A robot's base plate is cut away round its drive wheels and is too weak there to carry the rear castors' moment. This part stiffens it, one on each side.

Positions are x from the drive axle, forward positive, and z from the floor:

- Two steel posts, 30 mm in diameter, stand at x = ±150 from z = 38 to z = 220. The part joins them in their common plane.
- A wheel hub of 60 mm diameter passes through that plane at x = 0, z = 80, and moves 8.3 mm up and down.
- A sheet floor lies at z = 220; cables need some room beneath it.
- The castor pushes up with 950 N, at worst at x = −311. A gusset brings its moment into the rear post.

The quantity is 400 a year.

The hub rules out a tie low down: at the top of its travel it reaches z = 118.3. The web's lower edge is at 122, which clears it by 3.7 mm, and its upper edge at 188 leaves 32 mm for cables.

It is a plain strip of S235, laser-cut 270 × 66 × 4 mm to fill the space between the posts' facing sides, and welded to both. At the axle the castor's moment is at most 950 × 0.311 = 295 N·m, as load on the rear post only lowers it. If the web took all of it, the stress would be 295,000/(4 × 66²/6) = 102 MPa, less than half the 235 MPa yield. Standing on edge gives it this strength from thin plate.

There are no holes or bends. The posts are screwed to a jig while the web is welded, so that their feet still match the base plate.

The part in build123d (millimetres):

```python
"""Post web. Welded between a side's two posts, above the wheel's hub: it takes the rear castor's moment, which the base plate alone would not bear."""

from build123d import *

POST_X = 150
POST_D = 30
GIRDER_T = 4
GIRDER_Z = (122, 188)


def flank(y):
    """Sketches in (x, z); it looks toward -y."""
    return Plane.XZ.offset(-y)


def oblongs(plane, spots, w, h, r=0):
    with BuildSketch(plane) as sketch:
        with Locations(*spots):
            RectangleRounded(w, h, r) if r else Rectangle(w, h)
    return sketch.sketch


def between(plane, u0, u1, v0, v1, r=0):
    return oblongs(plane, [((u0 + u1) / 2, (v0 + v1) / 2)], abs(u1 - u0), abs(v1 - v0), r)


half = POST_X - POST_D / 2
with BuildPart() as web:
    extrude(between(flank(0), -half, half, *GIRDER_Z), amount=GIRDER_T / 2, both=True)

result = web.part
```
